This fork turns with a robot's forearm roll and holds the wrist housing between its cheeks. From the crossing of the roll and bend axes, the roll gearbox sits 250 mm behind (spigot 111, eight M6 on 124); the housing is 132 wide, 62 in radius and swings 130° each way, with a nose 112 across that widens from 88 ahead to 134 at its end, 131 ahead; the bend gearbox's hub is on the left (eight M5 and a 4 mm dowel on 54, round a 40 mm bearing cartridge), and another such cartridge on the right. Further 40 mm cartridges hold cross shafts 158 behind on the left and 113 on the right; greased gears on the roll axis drive them, on shafts in bearings 47 and 15 across, 223 and 93 behind, and dry belts join them to the bend axis, with pulleys 95 to 107 out. Peaks are 200 Nm in roll and 125 Nm in bend, with a 20 kg tool, in metal powder; 20 a year.

Gears inside, belts outside: the cheeks' webs part the two. The piece has to be hollow and light, so it is sand-cast in A356 round one core and milled from five sides.

The gap is 136 mm, 2 mm clear of the housing on each side. Its floor lies 77 mm behind the bend axis, 15 clear of the housing's round body, and falls back further above and below, where the housing's nose comes at 130°. The nose, 56 in radius, then passes the floor with 77 × sin 130° − 56 = 3 mm to spare, both faces as cast.

Each web is 16 mm thick. Outside it a pocket 26 mm deep holds the belt, and the pulleys end 3 mm inside the rim, where a cover closes it. Roll at 200 Nm puts 1.3 kN on each cheek; at the gap's floor that is 1.3 kN × 77 mm over 16 × 136²/6 mm³, about 2 MPa. On the left the bend gearbox's 125 Nm acts in the same plane and adds 2.5 MPa, which makes less than 5 MPa in all. Stiffness sets the web, not stress.

The cheeks are cast solid, 49 mm thick, and the pockets are milled out of them. So thick a section needs feeders or chills, or the cutter lays pores open in the webs that keep the grease from the belts.

Seats for gearbox, cartridges and bearings are bored after casting, so the gears' axes don't depend on the mould.

The model, in build123d:

```python
"""Fork."""

import functools
import math
from bisect import bisect
from itertools import accumulate
from build123d import *

A2_OUT = 160
A2_UP = 570
UPPER_L = 780
FOREARM_L = 860
WRIST_L = 150
DRUM_R = 225
CAROUSEL_Z = 313
CABLE_BORE = 60
SHOULDER_R = 175
SHOULDER_SEAM = -15
ELBOW_R = 129
ELBOW_SEAM = -69
ELBOW_FRONT = 250
FOREARM_END_D = 152
FORK_ROOT = -250
FORK_GAP = 68
FORK_WEB = 84
FORK_SIDE = 110
CHEEK_R = 70
WRIST_R = 62
NOSE_END_R = 68
NOSE_END = 131
STOCK, DRAFT = 3, math.tan(math.radians(1.3))
ZERO_D, ZERO_PITCH = 6, 23  # at an axis's zero, a gauge with two pins drops into a pair of reamed holes, one each side of the seam
FORK_ROWS = [(FORK_ROOT - 12, -74, 74, -74, 74, 2), (-235, -78, 80, -75, 75, 2), (-195, -91, 100, -72, 72, 2.5), (-150, -104, 107, -68, 68, 3.4),
             (-90, -108, 108, -68, 68, 5), (-10, -108, 108, -69, 69, 7), (CHEEK_R + 1, -108, 108, -69, 69, 7)]
OUTER_TUBE = 25
A5_CROSS, A6_CROSS = -158, -113
MITRE_TOE = 12
CARTRIDGE_D = 40
CARTRIDGE_FLANGE = 59
CARTRIDGE_BOLTS = 50
ROLLER_X = -56
ROLLER_Y = {1: 16.5, -1: 18.5}
ROLLER_THROW = 2
THRUST_RING = 3
HUB_DOWEL = 4
REDUCERS = {
    "A1": dict(flange=295, body=250, back=12, thick=22, hub=172, top=63, ring=(273, 12, 10), out=(135, 12, 12), bore=CABLE_BORE, kg=19),
    "A2": dict(flange=282, body=238, back=30, thick=25, hub=190, top=70, ring=(261, 12, 10), out=(150, 16, 12), bore=0, kg=19),
    "A3": dict(flange=205, body=165, back=24, thick=20, hub=130, top=52, ring=(186, 12, 8), out=(104, 12, 10), bore=0, kg=9.5),
    "A4": dict(flange=136, body=111, back=24, thick=10, hub=96, top=18, ring=(124, 8, 6), out=(78, 8, 6), bore=OUTER_TUBE + 12, kg=2.6),
    "A5": dict(flange=107, body=85, back=24, thick=10, hub=68, top=18, ring=(96, 8, 5), out=(54, 8, 5), bore=26, kg=1.4),
    "A6": dict(flange=90, body=70, back=24, thick=10, hub=58, top=18, ring=(80, 8, 4), out=(44, 4, 5), bore=26, kg=0.9)}
REDUCERS["Pinion"] = {**REDUCERS["A3"], "out": (76, 8, 10)}  # not used by the fork
RING_PRESS = 0.01
BEARINGS = {"6000": (10, 26, 8), "6004": (20, 42, 12), "6005": (25, 47, 12), "6303": (17, 47, 14), "6700": (10, 15, 4), "6808": (40, 52, 7)}
METRIC = {3: (0.5, 2.5, 3.4, 6.5, 5.5), 4: (0.7, 3.3, 4.5, 8.5, 7), 5: (0.8, 4.2, 5.5, 9.5, 8.5), 6: (1, 5, 6.6, 11, 10), 8: (1.25, 6.8, 9, 14.5, 13),
          10: (1.5, 8.5, 11, 17.5, 16), 12: (1.75, 10.2, 13.5, 19.5, 18), 16: (2, 14, 17.5, 25, 24), 20: (2.5, 17.5, 22, 33, 30)}
DOWN = (Align.CENTER, Align.CENTER, Align.MAX)
CUT = Mode.SUBTRACT
UPPER_END = Pos(UPPER_L, 0)
FOREARM_END = FOREARM_L + FORK_ROOT - 2 - ELBOW_FRONT
CROSS = {1: A5_CROSS, -1: A6_CROSS}
CROTCH = [(0, -77), (30, -103), (42, -128), (80, -160)]  # height and x: room for the wrist at 130 degrees
FORK_BACK = FORK_ROOT + REDUCERS["A4"]["back"]
GAP_FROM = -76
NOSE_WALL = -94
NOSE_SEAT = 7


def facing(origin, way, x=None):
    return Location(Plane(origin, x or ((0, 1, 0) if abs(way[0]) > 0.9 else (1, 0, 0)), way))


def toward_y(y, x=0, z=0, way=1):
    return facing((x, y, z), (0, way, 0))


def toward_x(x, y=0, z=0, way=1):
    return facing((x, y, z), (way, 0, 0))


def radial(r, angle, z, on=Location()):
    return on * Rot(0, 0, angle) * toward_x(r, 0, z)


def spots(points, z=0, on=Location()):
    return [on * Pos(x, y, z) for x, y in points]


def polar(r, angle):
    return r * math.cos(math.radians(angle)), r * math.sin(math.radians(angle))


def bolt_circle(across, count, z=0, on=Location(), start=None):
    return spots([polar(across / 2, (180 / count if start is None else start) + k * 360 / count) for k in range(count)], z, on)


def lifted(places, by):
    return [at * Pos(0, 0, by) for at in places]


def drill(places, d, depth, above=0):
    with Locations(*lifted(places, above)):
        Cylinder(d / 2, depth + above, align=DOWN, mode=CUT)


def clear(places, size, depth, sunk=0, above=0):
    """Clearance holes for a screw, counterbored so deep."""
    drill(places, METRIC[size][2], depth, above)
    if sunk or above:
        drill(places, METRIC[size][3], sunk, above)


def pointed(places, d, depth, above=0):
    """A blind hole that ends in the drill's point."""
    drill(places, d, depth, above)
    with Locations(*lifted(places, -depth)):
        Cone(0.1, d / 2, 0.3 * (d - 0.2), align=DOWN, mode=CUT)


def tap(places, size, depth, core=drill, above=0):
    drill(places, size, depth, above)
    core(places, METRIC[size][1], depth + 2.5 * METRIC[size][0])


def block(x0, x1, y0, y1, z0, z1, mode=Mode.ADD):
    with Locations((x0, y0, z0)):
        Box(x1 - x0, y1 - y0, z1 - z0, align=Align.MIN, mode=mode)


def spin(points, on=Location(), edge=0.5, mode=Mode.ADD):
    """Revolves (diameter, z) about the z of on; square outside corners get a lead-in."""
    p = [Vector(d / 2, 0, z) for d, z in points]
    way, out = sum(a.cross(b).Y for a, b in zip(p, p[1:] + p[:1])), []
    for a, b, c in zip(p[-1:] + p, p, p[1:] + p[:1]):
        u, v = (a - b).normalized(), (c - b).normalized()
        sharp = edge and b.X > 0 and abs(u.dot(v)) < 0.2 and v.cross(u).Y * way > 0 and min((a - b).length, (c - b).length) > 2.5 * edge
        out += [b + u * edge, b + v * edge] if sharp else [b]
    revolve(on * Face(Wire.make_polygon(out)), Axis(on.position, Plane(on).z_dir), mode=mode)


def seat(on, *steps, edge=0.8):
    """A stepped bore (diameter, depth) into a face, with a lead-in at its mouth."""
    points, top = [(0, 0), (steps[0][0] + 2 * edge, 0)], edge
    for d, depth in steps:
        points += [(d, -top), (d, -depth)]
        top = depth
    spin(points + [(0, -top)], on, 0, CUT)


def zero_holes(link):
    pointed(ZEROS[link], ZERO_D, 7, above=3)


def hub_dowel(name):
    return Pos(REDUCERS[name]["out"][0] / 2, 0)


def ring_seat(number, sunk=0):
    """Diameter and depth of the N7 seat for a ball bearing."""
    return BEARINGS[number][1] - RING_PRESS, BEARINGS[number][2] + sunk


def outline(points):
    face = Face(Wire.make_polygon([Vector(*p) for p in points]))
    return face if face.normal_at().Z > 0 else -face


def plate(sketch, t, z=0, mode=Mode.ADD):
    extrude(Pos(0, 0, z) * sketch, t, dir=(0, 0, 1), mode=mode)


def rounded_box(w, h, r, at=(0, 0)):
    with BuildSketch() as s:
        with Locations(at):
            RectangleRounded(w, h, r)
    return s.sketch


SHOULDER = toward_y(0, A2_OUT, A2_UP)
BARREL = toward_y(0)
ZEROS = {"foot": [radial(DRUM_R - 3, 0, CAROUSEL_Z + 8 - ZERO_PITCH)], "carousel": [radial(DRUM_R, 0, CAROUSEL_Z + 8), radial(SHOULDER_R, -45, SHOULDER_SEAM + 10, SHOULDER)],
         "upper arm": [radial(SHOULDER_R - 1, -45, ZERO_PITCH - SHOULDER_SEAM - 10), radial(ELBOW_R, 135, ZERO_PITCH - ELBOW_SEAM - 10, UPPER_END)], "elbow": [radial(ELBOW_R - 1, 135, ELBOW_SEAM + 10, BARREL)],
         "forearm": [radial(FOREARM_END_D / 2, 135, FOREARM_END + 12 - ZERO_PITCH)], "fork": [radial(FOREARM_END_D / 2, 135, FORK_ROOT + 10, toward_x(0)), Pos(0, -FORK_GAP - 10, CHEEK_R - 2)],
         "wrist housing": [Pos(0, ZERO_PITCH - FORK_GAP - 10, WRIST_R), radial(NOSE_END_R - 2, 120, NOSE_END - 9, toward_x(0))], "tool flange": [radial(31.5, 120, NOSE_END - 9 + ZERO_PITCH - WRIST_L)]}


def section(x, y0, y1, z0, z1, n, mid, slope, side):
    """The outline across X at x: y0 to y1 wide at height mid, z0 to z1 high. n: 2 an ellipse, 3 full, 6 nearly square; (above, below) if they differ. Both halves lean in from mid by slope, the draft."""
    y, half, edges = (y0 + y1) / 2, (y1 - y0) / 2, []
    for high, power in zip((z1 - mid, z0 - mid), n if isinstance(n, tuple) else (n, n)):
        if abs(high) < 1e-6:
            edges.append(Edge.make_line((x, y1, mid), (x, y0, mid)))
            continue
        lean = min(slope * abs(high), 0.6 * half)
        turns = [k * math.pi / 400 for k in range(401)]
        rise = [abs(math.sin(t)) ** (2 / power) if 0 < k < 400 else 0 for k, t in enumerate(turns)]
        fine = [Vector(x, y + (half - lean * r) * math.copysign(abs(math.cos(t)) ** (2 / power), math.cos(t)), mid + high * r) for t, r in zip(turns, rise)]
        run = [0, *accumulate((b - a).length for a, b in zip(fine, fine[1:]))]
        spots = [(bisect(run, s := run[-1] * k / 12) - 1, s) for k in range(1, 12)]
        points = [fine[0], *(fine[i] + (fine[i + 1] - fine[i]) * ((s - run[i]) / (run[i + 1] - run[i])) for i, s in spots), fine[-1]]
        ways = [Vector(0, -lean, way * high).normalized() * (run[-1] / 12) for way in (1, -1)]
        edges.append(Edge.make_spline(points, ways, parameters=list(range(13)), scale=False))
    return Wire([edges[side < 0], Edge.make_line((x, y0, mid), (x, y1, mid))] if side else edges)


def rounded(s, depth, how):
    """Rows that close the end s over depth: a "dome", a barrel about "y" or "z" (which narrows at its tip, for draft), or "flat" with an edge of that radius."""
    x, y0, y1, z0, z1, n, mid = s
    y, out = (y0 + y1) / 2, []
    for f in (0.12, 0.2, 0.3, 0.4, 0.5, 0.6, 0.7, 0.8, 0.87, 0.93, 0.97, 0.99, 1):
        fy, fz = {"dome": (f, f), "y": (1, f), "z": (f, 1 - (1 - f) ** 4 * 1.3), "flat": (1, 1)}[how]
        edge = abs(depth) * (1 - f) * (how == "flat")
        out.append((x + depth * (1 - math.sqrt(1 - f * f)), y + (y0 - y) * fy + edge, y + (y1 - y) * fy - edge, mid + (z0 - mid) * fz + edge, mid + (z1 - mid) * fz - edge, n, mid))
    return out


def even(rows):
    """Rows at even steps, on curves that pass through the given ones and never overshoot them: a loft through uneven sections bulges."""
    flat = [(*r[:5], *(r[5] if isinstance(r[5], tuple) else (r[5], r[5])), r[6]) for r in rows]
    steps = [math.hypot(b[0] - a[0], max(abs(v - u) for u, v in zip(a[1:5], b[1:5]))) for a, b in zip(flat, flat[1:])]
    rates = [[(v - u) / h for u, v in zip(a, b)] for a, b, h in zip(flat, flat[1:], steps)]
    slopes = [rates[0], *([2 * p * q / (p + q) if p * q > 0 else 0 for p, q in zip(a, b)] for a, b in zip(rates, rates[1:])), rates[-1]]
    out, count = [], min(max(round(sum(steps) / 15), 20), 40)
    for i in range(count):
        s, k = i * sum(steps) / (count - 1), 0
        while k < len(steps) - 1 and s > steps[k]:
            s, k = s - steps[k], k + 1
        t, h = s / steps[k], steps[k]
        r = [(1 + 2 * t) * (1 - t) ** 2 * a + t * (1 - t) ** 2 * h * p + t * t * (3 - 2 * t) * b + t * t * (t - 1) * h * q for a, b, p, q in zip(flat[k], flat[k + 1], slopes[k], slopes[k + 1])]
        out.append((*r[:5], (r[5], r[6]), r[7]))
    return out


def laid(rows, wall, start, end, past):
    rows = [(*r[:5], r[5] if len(r) > 5 else 2.5, r[6] if len(r) > 6 else (r[3] + r[4]) / 2) for r in rows]
    if wall:
        slope = lambda k, i: (rows[min(k + 1, len(rows) - 1)][i] - rows[max(k - 1, 0)][i]) / (rows[min(k + 1, len(rows) - 1)][0] - rows[max(k - 1, 0)][0])
        rows = [(r[0], *(r[i] + wall * math.hypot(1, slope(k, i)) * (1 if i % 2 else -1) for i in range(1, 5)), *r[5:]) for k, r in enumerate(rows)]
    for way, how in ((1, start), (-1, end)):
        first, rest = (rows[0], rows[1:]) if way > 0 else (rows[-1], rows[-2::-1])
        first = (first[0] + way * (wall if how else -past * bool(wall)), *first[1:])
        rows = ((rounded(first, way * max(how[0] - wall, 1), how[1]) if how else [first]) + rest)[::way]
    return even(rows)


def body(rows, wall=0.0, start=None, end=None, side=0, past=1.0, draft=1.5, at=Plane.XY):
    """A smooth solid along X through rows (x, y0, y1, z0, z1, n, mid); n and mid may be left off; mid = z0 (a flat bottom) is for solid bodies with square or dome ends only.
    start, end: (depth, "dome", "y", "z" or "flat") closes that end inside the first or last x, round or with an edge radius, and the next row lies further in than depth; None cuts it square and leaves it open.
    With wall: the room inside, which runs past an open end. side: 1 or -1 gives only what lies above or below mid; a room then reaches 1 past it, so that a half shell is the one less the other. at: where X, Y and Z lie."""
    rows = [(*r[:6], r[6] - side * bool(wall)) for r in laid(rows, wall, start, end, past)]
    near = [(rows[max(k - 1, 0)], rows[min(k + 1, len(rows) - 1)]) for k in range(len(rows))]
    steep = [min(math.hypot(1, max(abs(b[1] - a[1]), abs(b[2] - a[2])) / (b[0] - a[0])), 4) for a, b in near]
    return Solid.make_loft([at * section(*r, math.tan(math.radians(draft)) * s, side) for r, s in zip(rows, steep)])


def reducer_seat(name, on, room=2):
    """Spigot bore and threads for a reducer's case."""
    unit = REDUCERS[name]
    seat(on, (unit["body"] + 0.05, unit["back"] + room))
    tap(bolt_circle(*unit["ring"][:2], 0, on), unit["ring"][2], 2 * unit["ring"][2] + 3 * (name in ("A3", "A5")))


def belt_pocket(side, wall=0):
    """Round both pulleys of that cheek, in the plane of its side; wall moves the outline outward."""
    small, large, x = CARTRIDGE_FLANGE / 2 + 1.5 + wall, 42 + 2 * wall, CROSS[side]
    lean = math.degrees(math.asin((large - small) / -x))
    (ax, ay), (bx, by) = polar(small, 90 + lean), polar(large, 90 + lean)
    return Face(Wire([Edge.make_three_point_arc((x + ax, ay), (x - small, 0), (x + ax, -ay)), Edge.make_line((x + ax, -ay), (bx, -by)),
                      Edge.make_three_point_arc((bx, -by), (large, 0), (bx, by)), Edge.make_line((bx, by), (x + ax, ay))]))


def cover_bolts(side):
    return [(54, 0)] + [(x, y * way) for x, y in ((0, 52), (CROSS[side] + 35, 40)) for way in (1, -1)]


@functools.cache
def fork_outside():
    with BuildPart() as p:
        add(body(FORK_ROWS))
        for side in (1, -1):
            extrude(toward_y(side * (FORK_GAP + 2), way=side) * belt_pocket(side, 12), FORK_SIDE - FORK_GAP + 4, dir=(0, side, 0))
            extrude(Plane.YZ * outline([(side * (FORK_SIDE + 3.5), 0), (side * (FORK_SIDE + 1.5), 80), (side * 150, 80), (side * 150, -80), (side * (FORK_SIDE + 1.5), -80)]), 300, both=True, mode=CUT)
            extrude(Plane.XZ * outline([(FORK_ROOT - 4, 0), (FORK_ROOT - 1.5, side * 90), (-300, side * 90), (-300, 0)]), 150, both=True, mode=CUT)
        with BuildSketch(Plane.XZ):  # round ends of the cheeks
            Rectangle(100, 200, align=(Align.MIN, Align.CENTER))
            Circle(CHEEK_R, mode=CUT)
        extrude(amount=150, both=True, mode=CUT)
        for z, x in [(-z, x) for z, x in CROTCH[:0:-1]] + CROTCH:
            with BuildSketch(Plane.XY.offset(z)):
                with Locations((x + 150, 0)):
                    RectangleRounded(300, 2 * (FORK_GAP - STOCK - 0.5 + abs(z) * DRAFT), 26)
        loft(ruled=True, mode=CUT)
    return p.part


def fork_core(prints=50):
    with BuildPart() as p:
        with BuildSketch(Plane.XZ):
            Polygon((-203, -48), (-165, -48), (-132, -29), (-103, -19), (NOSE_WALL, -9), (NOSE_WALL, 9), (-103, 19), (-132, 29), (-165, 48), (-203, 48), align=None)
        extrude(amount=FORK_WEB - 20, both=True)
        add(body(FORK_ROWS, 11), mode=Mode.INTERSECT)
        spin([(0, FORK_ROOT - prints), (REDUCERS["A4"]["body"] - 7, FORK_ROOT - prints), (REDUCERS["A4"]["body"] - 7, FORK_ROOT + 22), (34, FORK_ROOT + 22), (34, -200), (0, -200)], toward_x(0), 0)
    return p.part


@functools.cache
def fork_casting():
    with BuildPart() as p:
        add(fork_outside())
        add(fork_core(), mode=CUT)
    return p.part


def cartridge_places():
    return [toward_y(FORK_WEB, A5_CROSS), toward_y(-FORK_WEB, A6_CROSS, way=-1), toward_y(-FORK_WEB, way=-1)]


def roller_place(side):
    """The screw of that cheek's belt roller."""
    return toward_y(side * FORK_WEB, way=side) * Pos(ROLLER_X - ROLLER_THROW, ROLLER_Y[side])


root = toward_x(FORK_ROOT, way=-1)
with BuildPart() as p:
    add(fork_casting())
    block(-300, FORK_ROOT, -150, 150, -100, 100, CUT)
    plate(rounded_box(300, 2 * FORK_GAP, 11, (GAP_FROM + 150, 0)), 200, -100, CUT)
    reducer_seat("A4", root)
    seat(toward_x(FORK_BACK + 2, way=-1), ring_seat("6303", THRUST_RING - 2), (39, 25))
    pointed([toward_x(NOSE_WALL, way=-1)], ring_seat("6700")[0], NOSE_SEAT)
    for side in (1, -1):
        block(-300, 100, *sorted((side * FORK_SIDE, side * 150)), -100, 100, CUT)
        extrude(toward_y(side * FORK_WEB, way=side) * belt_pocket(side), 40, dir=(0, side, 0), mode=CUT)
        tap(spots(cover_bolts(side), 0, toward_y(side * FORK_SIDE, way=side)), 4, 9)
        tap([roller_place(side)], 5, 12)
    for at in cartridge_places():
        seat(at, (CARTRIDGE_D, FORK_WEB - MITRE_TOE + 2))
        tap(bolt_circle(CARTRIDGE_BOLTS, 4, 0, at), 4, 9)
    seat(toward_y(FORK_WEB), (CARTRIDGE_D, FORK_WEB - FORK_GAP))
    drill([toward_y(FORK_WEB) * hub_dowel("A5")], HUB_DOWEL, FORK_WEB - FORK_GAP)
    clear(bolt_circle(*REDUCERS["A5"]["out"][:2], 0, toward_y(FORK_WEB)), 5, FORK_WEB - FORK_GAP)
    zero_holes("fork")

result = p.part
```
